A gearmotor and its wheel hang from this part, which stands on a robot's deck at a cut edge 51 mm wide. Taking the deck's top and the face toward the wheel as datums, the motor's axis lies 28.3 mm up, its 19 mm nose passes through toward the wheel, and its front has four M3 threads on an upright 23 mm square; the deck has four M4 holes on a 30 mm square centred 28 mm inward, and 3 mm dowels on the centre line at 13 and 43 mm inward. The axle must point within 0.25 degrees in plan while the floor pushes up with as much as 69 N, 42.4 mm outside the face, and the motor reacts with 1.2 N·m; the wheel starts 13.9 mm outside the face, and 2,000 are needed a year.

An angle with one bend does this job: the motor screws to the upright and the foot bolts to the deck. I choose 2.66 mm steel, because the wheel's lean depends on stiffness and aluminium would lean three times as far.

The foot is most stressed at its outer bolts. There the 46 mm width loses 12.7 mm to holes, and 69 × 55.4 / 39.3 gives 97 MPa, under the 140 MPa at which the softest DC01 yields.

Bolts in 4.8 mm holes could let the axle swing by about 2°. Two 3.1 mm holes over the dowels, 30 mm apart, hold it to 0.1 / 30 rad, or 0.2°. They are drilled after bending and powder coating, in a jig that stops on the upright, so that their line is square to the motor's face. Coated, they would not pass the dowels: 0.06 mm a side already takes 0.12 mm from a play of 0.1 mm. The nose hole is 19.6 mm, which leaves room for powder coat round the nose. The upright is 50 mm high, which leaves 10 mm above the top screws.

CAD program (FreeCAD, mm):

```python
"""Motor bracket. The upright's outer face at x = 0, the foot toward -x."""

import math

import FreeCAD as App
import Part
from FreeCAD import Vector

SHEET_M3, SHEET_M4 = 3.6, 4.8  # ISO 273 coarse, for laser-cut holes that are powder coated
THICK_SHEET = 2.66
WHEEL_D = 100
AXLE_Z = WHEEL_D / 2
CLEARANCE = 19
DECK_Z = CLEARANCE + THICK_SHEET
BRACKET_W, BRACKET_FOOT, BRACKET_H = 46, 49, 50
BRACKET_BEND_R, BRACKET_CORNER_R = 2.2, 2
FOOT_PITCH, FOOT_MIDDLE = 30, 28  # square of four bolts, and its middle behind the upright's outer face
PILOT_PLAY = 0.6
DOWEL_D = 3
DOWEL_PLAY = 0.1
GEAR_SCREW_PITCH = 23
PILOT_D = 19

t = THICK_SHEET
y0 = -BRACKET_W / 2
outer_r = BRACKET_BEND_R + t


def bend_middle(r):
    """The middle of a bend's arc; both arcs share one centre."""
    d = r * math.sqrt(0.5)
    return Vector(-outer_r + d, y0, outer_r - d)


section = Part.Wire([
    Part.Arc(Vector(-outer_r, y0, 0), bend_middle(outer_r), Vector(0, y0, outer_r)).toShape(),
    Part.makePolygon([Vector(0, y0, outer_r), Vector(0, y0, BRACKET_H)]).Edges[0],
    Part.makePolygon([Vector(0, y0, BRACKET_H), Vector(-t, y0, BRACKET_H)]).Edges[0],
    Part.makePolygon([Vector(-t, y0, BRACKET_H), Vector(-t, y0, outer_r)]).Edges[0],
    Part.Arc(Vector(-t, y0, outer_r), bend_middle(BRACKET_BEND_R), Vector(-outer_r, y0, t)).toShape(),
    Part.makePolygon([Vector(-outer_r, y0, t), Vector(-BRACKET_FOOT, y0, t)]).Edges[0],
    Part.makePolygon([Vector(-BRACKET_FOOT, y0, t), Vector(-BRACKET_FOOT, y0, 0)]).Edges[0],
    Part.makePolygon([Vector(-BRACKET_FOOT, y0, 0), Vector(-outer_r, y0, 0)]).Edges[0],
])
bracket = Part.Face(section).extrude(Vector(0, BRACKET_W, 0))

# the free corners of the foot and of the upright
corners = [
    e for e in bracket.Edges
    if abs(e.Length - t) < 1e-4
    and (abs(e.CenterOfMass.x + BRACKET_FOOT) < 1e-4 or abs(e.CenterOfMass.z - BRACKET_H) < 1e-4)
]
bracket = bracket.makeFillet(BRACKET_CORNER_R, corners)

holes = []
for x in (-FOOT_MIDDLE - FOOT_PITCH / 2, -FOOT_MIDDLE + FOOT_PITCH / 2):
    for y in (-FOOT_PITCH / 2, FOOT_PITCH / 2):
        holes.append(Part.makeCylinder(SHEET_M4 / 2, t + 2, Vector(x, y, -1)))
    holes.append(Part.makeCylinder((DOWEL_D + DOWEL_PLAY) / 2, t + 2, Vector(x, 0, -1)))

pilot_z = AXLE_Z - DECK_Z
along_x = Vector(1, 0, 0)
holes.append(Part.makeCylinder((PILOT_D + PILOT_PLAY) / 2, t + 2, Vector(-t - 1, 0, pilot_z), along_x))
for y in (-GEAR_SCREW_PITCH / 2, GEAR_SCREW_PITCH / 2):
    for z in (-GEAR_SCREW_PITCH / 2, GEAR_SCREW_PITCH / 2):
        holes.append(Part.makeCylinder(SHEET_M3 / 2, t + 2, Vector(-t - 1, y, pilot_z + z), along_x))

result = bracket.cut(holes)
Part.show(result)
```
